Four of these go under the corners of a folded steel tray, the base of a portable tile cutter. They must keep it from sliding or scratching a finished floor, and stay on when it is dragged or lifted.

At each corner two upright flanges, 2 mm thick, meet at a right angle with their free edges down. They are closed to the corner over the lowest 21 mm. Measure from the outer corner at the flanges' lower edge. Stay within 4 mm outside the flanges. One foot carries up to 180 N. Expect wet cement dust. We need 80,000 a year, pushed on by hand without tools or glue.

A rubber angle with a slot, pushed up over the flanges, needs no fastener. EPDM stands damp and cement and grips the floor.

The slot is 1.7 mm wide for a 2 mm flange, so it pinches by 0.15 mm a side. It follows both flanges for 24 mm from the corner, and the right angle keeps the foot from sliding off along either one. Under the flanges is a 2 mm sole. 180 N on some 92 mm² of flange edge presses it with 2 MPa.

The legs are 11 mm high. Close to the corner, over the first 12 mm, they step up to 16 mm, which gives 14 mm of grip on the flange where a knock would peel the foot off. The outer wall stands 2 mm proud and its heel is rounded to 4 mm. The slot is open at the top and at both ends, so the foot presses in a simple two-part mould parted at the sole.

The part in OpenSCAD (millimetres):

```openscad
// Foot. The flanges' outer corner is at x = y = 0; z = 0 is the floor, and the flanges' lower edge is at z = SOLE.

$fn = 96;

BASE_T = 2;
SOLE = 2;
FOOT_WALL = 2;
FOOT_L = 24;
FOOT_H = 11;
FOOT_STEP_L = 12;
FOOT_STEP_H = 16;
FOOT_PINCH = 0.15;  // a side, on the flange
eps = 0.01;

// An L along +x and +y, between two distances from the axes; r rounds its outer corner.
module corner(outer, inner, length, height, r = 0) {
    bend = r > 0
        ? [for (i = [0 : $fn / 4])
            let (a = 180 + i * 360 / $fn)
            [outer + r + r * cos(a), outer + r + r * sin(a)]]
        : [[outer, outer]];
    linear_extrude(height)
        polygon(concat(
            bend,
            [[length, outer], [length, inner], [inner, inner], [inner, length], [outer, length]]
        ));
}

module foot() {
    corner(-FOOT_WALL, BASE_T + FOOT_WALL, FOOT_L, FOOT_H, r = 2 * FOOT_WALL);
    corner(-FOOT_WALL, BASE_T + FOOT_WALL, FOOT_STEP_L, FOOT_STEP_H, r = 2 * FOOT_WALL);
}

module slot() {
    translate([0, 0, SOLE])
        corner(FOOT_PINCH, BASE_T - FOOT_PINCH, FOOT_L + eps, FOOT_STEP_H);
}

difference() {
    foot();
    slot();
}
```
